- Cover over the rear opening of a switchgear housing, taken off for wiring and repair.
- Opening: 672 mm wide, 278 mm high, in a flat steel wall. Its centre is the datum.
- Fixing points: M5 threads at x = ±348 mm, y = ±111 mm.
- The switchgear gives off 70 W. The whole housing has 0.87 m² of outside sheet and may run up to 20 K above the room.
- Welding fume and conductive grinding dust must not get in.
- No load but its own weight.
- The switchgear runs on 230 V mains, so the cover must be earthed: a toothed washer under one screw's head bites through the powder coat.
- Make 120 a year, powder-coated to match the cabinet's door.

The first question is whether it needs vents. At 70 W over 0.87 m² of sheet, with about 5.4 W/m²K to still air, the housing warms by 70 / (0.87 × 5.4) = 15 K. That is within the 20 K allowed, so the panel needs no vents. Steel takes the same powder coat as the cabinet's door.

It is a flat blank of 1.5 mm DC01, laser-cut to 720 × 326 mm with 10 mm corners. It laps the opening by 24 mm on every side. Ten holes of 6.4 mm fit the M5 threads with 0.7 mm of play all round, and the screws' 9.5 mm heads still cover them. With only four screws the cover would be off more quickly, but it would not keep the dust out: bare 1.5 mm sheet can gape between screws 696 mm apart. So a strip of soft closed-cell foam, 6 mm wide and 3 mm thick, is stuck to the inner face after coating, round the opening inside the screws, and six more M5 screws at x = 0 and ±174 mm, y = ±151 mm press the sheet onto it.

That leaves 222 mm as the longest span between screws, up each side. Squeezed by a third, to 2 mm, the foam pushes with about 0.04 N/mm², or 0.24 N on each millimetre of strip. The 24 mm lap alone, taken as a beam held fast at both screws, has 24 × 1.5³ / 12 = 6.75 mm⁴ and bows by 0.24 × 222⁴ / (384 × 210,000 × 6.75) = 1.1 mm. The bow counts from the wall, since the screws draw the sheet right down to it. That is less than 2 mm, so the foam stays squeezed all round; over 696 mm the sheet would bow nearly a hundred times as far and lift off it.

The six added threads are asked of the wall's designer: press-in nuts for the upper three, while the lower three are tapped through the wall and into the frame rail that lies behind.

The model, in FreeCAD:

```python
"""Rear panel. It has no vents: the switchgear's 70 W leave through the housing's 0.87 m2 of sheet, at 15 K. A foam strip on its inner face, z = 0, shuts out fume and dust."""

import FreeCAD as App
import Part
from FreeCAD import Vector

SHEET = 1.5
PANEL_LAP = 24
REAR_PANEL = (720, 326)
SEAL_SCREWS = (-174, 0, 174)  # along the upper and the lower edge, to press the sheet onto the foam


def panel_screws(size, rows):
    width, height = size[0] - PANEL_LAP, size[1] - PANEL_LAP
    return [(side * width / 2, height * (k / (rows - 1) - 0.5)) for side in (-1, 1) for k in range(rows)]


def rear_screws():
    edge = (REAR_PANEL[1] - PANEL_LAP) / 2
    return panel_screws((REAR_PANEL[0], REAR_PANEL[1] - 80), 2) + [(x, side * edge) for side in (-1, 1) for x in SEAL_SCREWS]


panel = Part.makeBox(*REAR_PANEL, SHEET, Vector(-REAR_PANEL[0] / 2, -REAR_PANEL[1] / 2, 0))
corners = [e for e in panel.Edges if abs(e.CenterOfMass.z - SHEET / 2) < 1e-6]
panel = panel.makeFillet(10, corners)
panel = panel.cut([Part.makeCylinder(3.2, SHEET + 2, Vector(x, y, -1)) for x, y in rear_screws()])

result = panel
Part.show(result)
```
